An angle sensor on a circuit board reads a disc magnet, 6 mm across and 2.5 mm thick, that turns with a servo's steel output shaft. We need the piece that carries the magnet.

With z = 0 at the shaft's lower end, the shaft has a bore 5 mm across and 4.5 mm deep going up. The board's surface is at z −9.4, and the magnet's face must be 2.8 mm above it. Steel must stay at least 3.5 mm from the magnet, or it draws the field away.

The shaft is lowered through an 8 mm bearing bore with this piece and the magnet already fitted, so all of it must pass. It turns slowly and carries no load beyond its own weight. Expect to supply 20,000 a year.

The material must not be magnetic, which rules out carbon steel. I choose 6061-T6, turned from bar, since a turned stem and pocket keep the magnet on the shaft's axis.

The board's distance sets the length: the magnet's face belongs at z −6.6, so the head is 6.6 mm long. With the magnet sunk 2.5 mm into it, 4.1 mm remain between magnet and steel.

The head is 7.6 mm across. It passes the 8 mm bearing with 0.2 mm all round and leaves a wall of nearly 0.8 mm round the magnet.

Both joints are glued, as nothing loads them. The pocket is 6.05 mm across and the stem 4.95 mm, which leaves 0.05 mm on the diameter for glue. The stem is 4 mm long in a 4.5 mm bore, so the head seats against the shaft's end and sets the height.

CAD program (build123d, mm):

```python
"""Magnet holder. Carries the sensor's magnet clear of the steel shaft, and passes through the lower bearing.

The part's z = 0 is the magnet's face, 6.6 mm below the shaft's lower end. WELL_Z and MAGNET_Z are heights above the servo's base.
"""

from build123d import *

LEAD_IN = 0.3
WELL_Z = 21.4
SHOULDER_R = 0.2
HOLDER_BORE = (5, 4.5)
BEARING_W = 6
MAGNET_D, MAGNET_L, MAGNET_Z, HOLDER_D, HOLDER_STEM_L, GLUE_PLAY = 6, 2.5, 8.8, 7.6, 4, 0.05
UP = (Align.CENTER, Align.CENTER, Align.MIN)
LOW_BEARING_Z = WELL_Z - BEARING_W


def blank_profile(steps, end=LEAD_IN):
    """Radius and height along a stepped blank, with both ends chamfered; a small step down is a cone."""
    points, z = [], 0
    for d, length in steps:
        cone = LEAD_IN if points and 0 < points[-1][0] - d / 2 < SHOULDER_R else 0
        points += [(d / 2, z + cone), (d / 2, z + length)]
        z += length
    (low_r, _), (high_r, _) = points[0], points[-1]
    return [(low_r - end, 0), (low_r, end), *points[1:-1], (high_r, z - end), (high_r - end, z)]


HOLDER_STEPS = [(HOLDER_D, LOW_BEARING_Z - MAGNET_Z), (HOLDER_BORE[0] - GLUE_PLAY, HOLDER_STEM_L)]

profile = blank_profile(HOLDER_STEPS)
with BuildPart() as holder:
    with BuildSketch(Plane.XZ):
        Polygon((0, 0), *profile, (0, profile[-1][1]), align=None)
    revolve(axis=Axis.Z)
    Cylinder((MAGNET_D + GLUE_PLAY) / 2, MAGNET_L, align=UP, mode=Mode.SUBTRACT)

result = holder.part
```
